This wall, of which 100,000 are needed a year, closes the plunger's side of a toy robot's kicker and helps to hang the kicker in the hips; x is in mm from the robot's middle plane, and (y, z) are rearward from the waist axis and up from the floor. It lies on the case at x −8.5, holds a 2 mm gear pin that ends at x −9, at (−9.7, 30.7), under a crank whose end turns at x −5.8, and is clamped by the hips' 2 mm screws between y −3 and −1, at x −13.2, z 21 and 31. Three more 2 mm screws run through cover and case into the kicker's lid, with their heads on the cover, at (4.8, 42), (−19.7, 42.1) and (−5.2, 16.1); the case has a socket for a 2 mm peg at (15, 42). The plunger slides past at x −8.4 with its top at z 28.2, before a spring 4.8 across that lies cocked on x −5.95, z 22.3, from y 3.8 to 18.7; after a missed shot its hook comes forward to y −3.4 and meets a rubber block of 9 × 6.5 × 2.5, centred at (−7.9, 36.15), with 33 mJ, or a peak of about 33 N over 2 mm.

Everything but the clamped lugs can stand on one flat plate, so the cover is a single ABS moulding, 1.1 mm thick, parted at its inner face.

- The 33 N goes into a pocket wall 2.5 mm high. It closes the block's front end and most of its top, and leaves the last 2.4 mm before the hook free, so that the rubber can bulge.
- The same wall runs down to a rail at z 28.3, which guides the plunger's top with 0.1 mm of play. With straight flanks, wall and rail would drag on the mould's steel, which needs about 0.5° a side to come free: they narrow toward their crest by 0.55° a side, which adds only 0.02 mm of play there.
- The pin needs more depth than the plate has. Its boss rises to x −5.9, just short of the crank, and a bump outside leaves 1 mm of plastic behind the pin.
- A shallow trough holds the spring's near side.
- Two lugs, about 2 mm thick, reach out to the hips. Their slots are open at the end, so the kicker's exact width doesn't matter. The slots' flanks, 2.3 mm long, would drag too if they were parallel, so they open toward that end by 0.55° a side.
- A peg locates the cover on the case.

The part in CadQuery (millimetres):

```python
"""Kicker cover. It closes the plunger's track, and carries the cam gear's pin, the rail over the shank, the bumper's pocket and half of the spring's bed."""

import math
import cadquery as cq

RIB = 1.1
DRAFT = 0.7  # degrees, on the pin's boss and the bump behind it
LEAST_DRAFT = 0.55
PLAY = 0.1
FAR = 60  # a length that passes through any shell
BOSS_R = 2.2
CLEAR_R = 1.15
PEG_R = 1
PEG_L = 2.5
SEAT_R = 1.02  # holding a pin
PADDLE_ARC = ((-6.5, 32), 19.85, 1.8)  # centre, radius, thickness
HIP_SCREW_X = 13.2
HIP_SCREWS_Z = (21, 31)
HIP_LUG = (1, 3)
CAM_AT = (-9.7, 30.7)
CAM_PIN_X = -9  # the end of the cam gear's pin
KICK_SPARE = 0.5
CRANK_R = 12.1
KICK_HALF = 9.6
TRACK_X, SHANK_X, KICK_FLOOR = -8.5, -6, (-3.4, -2.15)  # the cover's inner face; the shank's; the case's floor between track and gears
KICK_FRONT_R = 17.5  # about the centre of the paddle's arc
KICK_CASE = ((-3, 14.1, 10), (9, 14.1, 3), (19.2, 17.8, 3), (22.4, 26, 3), (22.4, 44.7, 1.8), (-22.3, 44.7, 2.4))  # y, z, radius of the corner
KICK_SCREWS = ((4.8, 42), (-19.7, 42.1), (-5.2, 16.1))
COVER_PEG = (15, 42)
SHANK_Z = (18.4, 28.2)
HEAD_L = 1.6
PRONG_H = (1.3, 3.3)
BUMPER = (9, 6.5, 2.5)
BUMPER_AT = (-7.9, 36.15)
SPRING_D = 4.8
SPRING_COCKED = 14.9
SPRING_BED = (2.35, 0.8, 0.2, 2.5)  # the troughs in case and cover that keep it straight: half width, height, play, lead-in


def tan(degrees):
    return math.tan(math.radians(degrees))


def polar(radius, degrees, about=(0, 0)):
    return (about[0] + radius * math.cos(math.radians(degrees)), about[1] + radius * math.sin(math.radians(degrees)))


def sideways(x, y, z):
    """A workplane whose x axis, the axis of turned bodies, looks along +X."""
    return cq.Workplane("XY", origin=(x, y, z))


def turned(profile, at):
    """A body of revolution from (radius, height) corners, about the workplane's x axis."""
    return at.polyline([(height, radius) for radius, height in profile]).close().revolve(360, (0, 0, 0), (1, 0, 0))


def post(at, radius, start, end, draft=DRAFT):
    """A round post that has its radius at start and widens toward end."""
    return turned([(0, start), (radius, start), (radius + abs(end - start) * tan(draft), end), (0, end)], at)


def slab(y0, y1, z0, z1, start, end, draft=LEAST_DRAFT):
    """A rectangle, drawn at x = start, that narrows toward end."""
    plane = cq.Plane((start, (y0 + y1) / 2, (z0 + z1) / 2), (0, 1, 0), (math.copysign(1, end - start), 0, 0))
    return cq.Workplane(plane).rect(y1 - y0, z1 - z0).extrude(abs(end - start), taper=draft)


def bore(at, radius, start, end, draft=0):
    """A hole that has its radius at end and a lead-in at start."""
    step, mouth = math.copysign(0.25, end - start), radius + abs(end - start) * tan(draft)
    return turned([(0, start), (mouth + 0.2, start), (mouth, start + step), (radius, end), (0, end)], at)


def peg(at, length=30):
    """It stands behind the frame, and reaches through it into a socket."""
    return turned([(0, PEG_L), (PEG_R - 0.35, PEG_L), (PEG_R - 0.02, PEG_L - 0.45), (PEG_R + length * tan(LEAST_DRAFT), -length), (0, -length)], at)


CRANK_X = SHANK_X + 2 * PLAY  # the free end of the cam gear's crank and hub
CRANK_CONTACT = math.degrees(math.asin((SHANK_Z[1] - CAM_AT[1]) / CRANK_R))  # where the crank holds the top edge of the plunger's head
HEAD_Y = polar(CRANK_R, CRANK_CONTACT, CAM_AT)[0] + 0.02
SPRING = ((TRACK_X + KICK_FLOOR[0]) / 2, HEAD_Y + HEAD_L, (sum(SHANK_Z) + PRONG_H[0] - PRONG_H[1]) / 2)


def kick_outline(inset):
    """Its front follows the paddle."""
    first, middle, last = (polar(KICK_FRONT_R, angle, PADDLE_ARC[0]) for angle in (180, 220, 260))
    wire = (
        cq.Workplane("XY")
        .moveTo(*first)
        .threePointArc(middle, last)
        .polyline([corner[:2] for corner in KICK_CASE], includeCurrent=True)
        .close()
        .val()
    )
    face = cq.Face.makeFromWires(wire)
    for y, z, radius in (*KICK_CASE, *((*end, KICK_CASE[0][2]) for end in (first, last))):
        corner = cq.selectors.NearestToPointSelector((y, z, 0)).filter(face.Vertices())
        face = face.fillet2D(radius, corner)
    return cq.Sketch().face(face.outerWire().offset2D(-inset, "intersection")[0])


def kick_fork(z):
    """A lug that a hip screw clamps."""
    thick, high = HIP_LUG
    x, end = -HIP_SCREW_X, -20
    wide = CLEAR_R + (x - end) * tan(LEAST_DRAFT)
    # Round about the screw, and opens toward its end with draft
    slot = (
        cq.Workplane("XZ")
        .moveTo(x, z + CLEAR_R)
        .threePointArc((x + CLEAR_R, z), (x, z - CLEAR_R))
        .lineTo(end, z - wide)
        .lineTo(end, z + wide)
        .close()
        .extrude(4)
    )
    return slab(-3 * thick - 0.04, -thick + 0.04, z - high, z + high, 0.5 - KICK_HALF, -HIP_SCREW_X - 2.3).cut(slot)


def spring_bed(face, end):
    """A trough between the plunger's prongs, in which the cocked spring lies."""
    (half, high, play, lead_in), start = SPRING_BED, KICK_SPARE + 0.3
    _, y, z = SPRING
    radius = SPRING_D / 2 + play
    block = slab(y + start, y + end, z - half, z + half, face - 0.3, face + high, 0)
    return block.cut(turned([(0, 0), (radius + 1, 0), (radius, start + lead_in), (radius, FAR), (0, FAR)], cq.Workplane("YZ", origin=SPRING)))


(y, z), (length, high, _), top = BUMPER_AT, BUMPER, SHANK_Z[1] + PLAY
back, lips, gap = y - length / 2, y + length / 2 - 2.4, high / 2 + 0.03
front = back - RIB - 0.3
# Over the bumper, in front of it and under it, and the rail; each narrows toward its crest
pocket_walls = [
    (front, lips, z + gap, z + gap + RIB),
    (front, back, top, z + gap + RIB),
    (front, CAM_AT[0], top, z - gap),
    (CAM_AT[0] - CRANK_R - 0.5, back, top, top + RIB),
]

# The boss for the cam gear's pin, the bump behind it, and the blind hole in them
pin_end, pin_floor = CRANK_X - PLAY, CAM_PIN_X - 0.08
boss = post(sideways(0, *CAM_AT), 2, pin_end, TRACK_X - 0.3)
bump = post(sideways(0, *CAM_AT), 2, pin_floor - 1, TRACK_X - 0.3)
hole = bore(sideways(0, *CAM_AT), SEAT_R, pin_end, pin_floor, LEAST_DRAFT)

inner_face = cq.Workplane("YZ", origin=(TRACK_X, 0, 0))
depth = -KICK_HALF - TRACK_X
cover = (
    inner_face.placeSketch(kick_outline(PLAY))
    .extrude(depth)
    .union(inner_face.pushPoints(KICK_SCREWS[-1:]).circle(BOSS_R - PLAY).extrude(depth))  # an ear under the lowest screw's head
    .cut(inner_face.pushPoints(KICK_SCREWS).circle(CLEAR_R).extrude(depth))
    .union(spring_bed(TRACK_X, SPRING_COCKED - 0.3))
    .union(boss)
    .union(bump)
)
for wall in pocket_walls:
    cover = cover.union(slab(*wall, TRACK_X, SHANK_X))
cover = cover.union(peg(sideways(TRACK_X, *COVER_PEG), 0.5))
for screw_z in HIP_SCREWS_Z:
    cover = cover.union(kick_fork(screw_z))

result = cover.cut(hole)
```
